The rear lamp of an AGV needs a blue insert between its circuit board and the steel shell. 200 a year.

Datum: the vehicle's centreline, heights from the floor. The shell's inner face is bowed, radius 1,499 mm, and at the centreline it is 11.1 mm from the board's flat face; its paint adds up to 0.07 mm. The window in it runs from (±80, 177) up to (±88, 210), out to (±100, 212) and (±100, 214), with a lower edge curved through (0, 170). Twelve LEDs stand on the board at 13.5 mm pitch, at height 178 in the middle, rising to 185 at the ends: 5 mm domes, 5.8 mm flanges, 8.6 tall. M4 studs on the shell at (±100, 188), with 5.5 mm feet, pull the board up against your part.

Room: 120 mm each side, heights 160 to 219. It gets wiped with alcohol.

The back is flat and the front is bowed, so the part prints well lying on its back, without supports. Translucent blue PETG gives the colour, and 200 a year does not justify a mould.

It is 224 mm wide and 54 mm high, which leaves a rim around the window to bear on the shell. The front follows the shell's inner face less the 0.07 mm of paint, so the thickness falls from 11.0 mm in the middle to 6.8 mm at the ends.

Inside the window outline the material is cut back to a floor 4 mm thick. Twelve 5.4 mm holes let the domes through it; they end short of the shell's inner face, by 2.4 mm in the middle and 0.6 mm at the ends. A cone behind each hole makes room for the LED's flange, so the board can sit flat. Two 6.5 mm holes clear the studs' feet.

CAD program (build123d, mm):

```python
"""Lamp lens."""

from math import cos, radians, sin
from build123d import *

BOTH = (1, -1)
ON_FLOOR = (Align.CENTER, Align.CENTER, Align.MIN)
SHELL_T = 1.9
BODY_W = 450
BODY_L = 640
CORNER_R = 30
BOW_ANGLE = 7.5
BOW_LAND = 3  # a short flat between each corner and the bow
BOW_R = CORNER_R + (BODY_W / 2 - CORNER_R - BOW_LAND * cos(radians(BOW_ANGLE))) / sin(radians(BOW_ANGLE))
WINDOW = [(80, 177), (88, 210), (100, 212), (100, 214)]
WINDOW_LOW = 170
LENS_W, LENS_Z0, LENS_Z1, LENS_BACK, LENS_FLOOR = 224, 164, 218, -307, 4
LAMP_Z = 188
STUD_X = 100
STUD_FOOT = 5.5
COAT = 0.07
LED_COUNT = 12
LED_PITCH = 13.5
LED_Z = 178
LED_RISE = 7
LED_SPOTS = [(LED_PITCH * (k := i - (LED_COUNT - 1) / 2), LED_Z + LED_RISE * (2 * k / (LED_COUNT - 1)) ** 2) for i in range(LED_COUNT)]


def plan(inset=0):
    """The body from above: straight sides, round corners and bowed ends."""
    a = radians(BOW_ANGLE)
    bow, corner = BOW_R - inset, CORNER_R - inset
    bow_end = Vector(bow * sin(a), BODY_L / 2 - BOW_R + bow * cos(a))
    land_end = bow_end + Vector(cos(a), -sin(a)) * BOW_LAND
    side_end = land_end + Vector(1 - sin(a), -cos(a)) * corner
    with BuildSketch() as sketch:
        with BuildLine():
            RadiusArc((-bow_end.X, bow_end.Y), bow_end, bow)
            for s in BOTH:
                Line((s * bow_end.X, bow_end.Y), (s * land_end.X, land_end.Y))
                RadiusArc((s * land_end.X, land_end.Y), (s * side_end.X, side_end.Y), s * corner)
            mirror(about=Plane.XZ)
            for s in BOTH:
                Line((s * side_end.X, side_end.Y), (s * side_end.X, -side_end.Y))
        make_face()
    return sketch.sketch


def lamp_window(y):
    with BuildSketch(Plane.XZ.offset(-y)) as sketch:
        with BuildLine():
            Polyline(*WINDOW, *[(-x, z) for x, z in reversed(WINDOW)])
            ThreePointArc((-WINDOW[0][0], WINDOW[0][1]), (0, WINDOW_LOW), WINDOW[0])
        make_face()
    return sketch.sketch


def rings(spots, d, plane=Plane.XY):
    """Circles for a pattern of holes."""
    with BuildSketch(plane) as sketch:
        with Locations(*spots):
            Circle(d / 2)
    return sketch.sketch


with BuildPart() as lens:
    extrude(plan(SHELL_T + COAT), LENS_Z1, dir=(0, 0, 1))
    with Locations((0, LENS_BACK, LENS_Z0)):
        Box(LENS_W, 20, LENS_Z1 - LENS_Z0, align=(Align.CENTER, Align.MAX, Align.MIN), mode=Mode.INTERSECT)
    extrude(lamp_window(LENS_BACK - LENS_FLOOR), 20, dir=(0, -1, 0), mode=Mode.SUBTRACT)
    back = Plane.XZ.offset(-LENS_BACK)
    extrude(rings(LED_SPOTS, 5.4, back), LENS_FLOOR, mode=Mode.SUBTRACT)
    with Locations(*[back * Pos(x, z) for x, z in LED_SPOTS]):  # room for the LEDs' flanges
        Cone(3.8, 2.7, 2, align=ON_FLOOR, mode=Mode.SUBTRACT)
    extrude(rings([(s * STUD_X, LAMP_Z) for s in BOTH], STUD_FOOT + 1, back), 20, mode=Mode.SUBTRACT)

result = lens.part
```
